Two of these hold the sliding cutter support of a hand plane down on its body. The user slackens them to move the support, then tightens them again.

Stack, from the body's seat upward:
- The body has a blind hole with a 5.56 × 1.27 mm thread, tapped 12.4 mm deep.
- The support's foot is 6 mm thick, with a slot 6 mm wide that lets it slide 1 mm each way.
- A washer lies on the foot: 6.4 mm hole, 12 mm outside, 1.6 mm thick.
- The well above the foot is 15 mm wide and open at the top for a screwdriver.

A cut pushes the support sideways with 150 N, shared by both screws. Friction may be taken as 0.15. Oiled, in unheated shops. 16,000 a year.

Friction has to hold 75 N at each screw, so each must clamp with 75/0.15 = 500 N. On the thread's core of about 12 mm² that is about 42 MPa, which plain cold-heading steel carries without hardening. At 16,000 a year the screw is headed and its thread rolled, then blackened.

The length under the head is 18 mm. Less 6 mm of foot and 1.6 mm of washer, 10.4 mm enters the body: 1.9 diameters in iron, and 2 mm short of the end of the tapping.

The head is 10 mm across, so it lies inside the washer and leaves 2.5 mm on each side in the well. It is 4 mm high with a slightly domed top. The driver slot, 1.2 mm wide and 1.8 mm deep, leaves more than 2 mm of head beneath it.

The part in OpenSCAD (millimetres):

```openscad
// Frog screw. z = 0 is the underside of its head, 7.6 mm above the body's seat; the head is up.

$fn = 96;

FIXING = [5.56, 1.27];
TIP = 0.6;
FROG_SCREW = [FIXING, 18, 10, 3.5, 0.5];
DRIVER_SLOT = [1.2, 1.8];

// The blank with a screwdriver slot in its top.
module slotted(top) {
    width = DRIVER_SLOT[0];
    depth = DRIVER_SLOT[1];
    difference() {
        children();
        translate([-10, -width / 2, top - depth])
            cube([20, width, depth + 1]);
    }
}

module screw(size) {
    thread = size[0];
    length = size[1];
    head_d = size[2];
    rim = size[3];
    crown = size[4];

    r = thread[0] / 2;
    head_r = head_d / 2;
    top = rim + crown;
    crown_r = (head_r^2 + crown^2) / (2 * crown);
    crown_angle = asin(head_r / crown_r);
    steps = 16;

    slotted(top)
        rotate_extrude()
            polygon(concat(
                [
                    [0, -length],
                    [r - TIP, -length],
                    [r, TIP - length],
                    [r, 0],
                    [head_r, 0]
                ],
                [
                    for (i = [steps:-1:0])
                        let (a = crown_angle * i / steps)
                            [crown_r * sin(a), top - crown_r + crown_r * cos(a)]
                ]
            ));
}

screw(FROG_SCREW);
```
